A cleaner steers a heavy floor-cleaning robot by hand with this part, and pushes or pulls at its middle with up to 400 N in any direction. It is carried by two flat steel pads, 120 mm long and 440 mm apart between centres, and a bought hold-to-run switch clips onto a round grip of 22 mm; counted up the pads' slope from their lower ends, the screen behind has its nearest edge at 191 mm, 44 mm below the pads' upper faces, and a gloved hand needs 60 mm of air around the grip. Wet gloves and disinfectant are normal, and we build 1,500 machines a year.

The switch fixes the 22 mm diameter, so the handle is one tube bent to a U, with legs at 440 mm centres that lie along the pads for their full 120 mm. The legs reach 245 mm. That puts the grip's axis 77 mm from the screen's edge and leaves 66 mm of air for the hand.

Wall thickness is 2 mm, which gives a section modulus of 577 mm³. In the middle of the grip, 400 × 440 / 4 = 44,000 N mm makes 76 MPa. Each leg has 125 mm free beyond its pad, and 200 × 125 makes 43 MPa there. Both are well under the 200 MPa yield of 304.

Two bends of 66 mm radius, three diameters, keep the tube round. Stainless steel stays sound where the coating wears through under wet gloves; the handle is powder coated after welding to its pads.

CAD program (FreeCAD, mm):

```python
"""Handle. The origin lies midway between the legs' lower ends, on the tube's axis, 11 above the pads' upper faces; -y runs up the pads' slope, and z points away from the pads."""

import math

import FreeCAD as App
import Part
from FreeCAD import Vector

Y = Vector(0, 1, 0)
HANDLE_D, HANDLE_HALF, HANDLE_REACH, HANDLE_R = 22, 220, 245, 66


def handle_path():
    x = HANDLE_HALF - HANDLE_R
    y = -HANDLE_REACH + HANDLE_R
    d = HANDLE_R * math.sqrt(0.5)
    start, end = Vector(HANDLE_HALF, 0, 0), Vector(-HANDLE_HALF, 0, 0)
    a, b = Vector(HANDLE_HALF, y, 0), Vector(x, -HANDLE_REACH, 0)
    c, e = Vector(-x, -HANDLE_REACH, 0), Vector(-HANDLE_HALF, y, 0)
    return Part.Wire([
        Part.LineSegment(start, a).toShape(),
        Part.Arc(a, Vector(x + d, y - d, 0), b).toShape(),
        Part.LineSegment(b, c).toShape(),
        Part.Arc(c, Vector(-x - d, y - d, 0), e).toShape(),
        Part.LineSegment(e, end).toShape(),
    ])


def sweep_circle(path, radius):
    profile = Part.Wire([Part.makeCircle(radius, Vector(HANDLE_HALF, 0, 0), -Y)])
    return path.makePipeShell([profile], True, False)


path = handle_path()
handle = sweep_circle(path, HANDLE_D / 2).cut(sweep_circle(path, HANDLE_D / 2 - 2))

result = handle
Part.show(result)
```
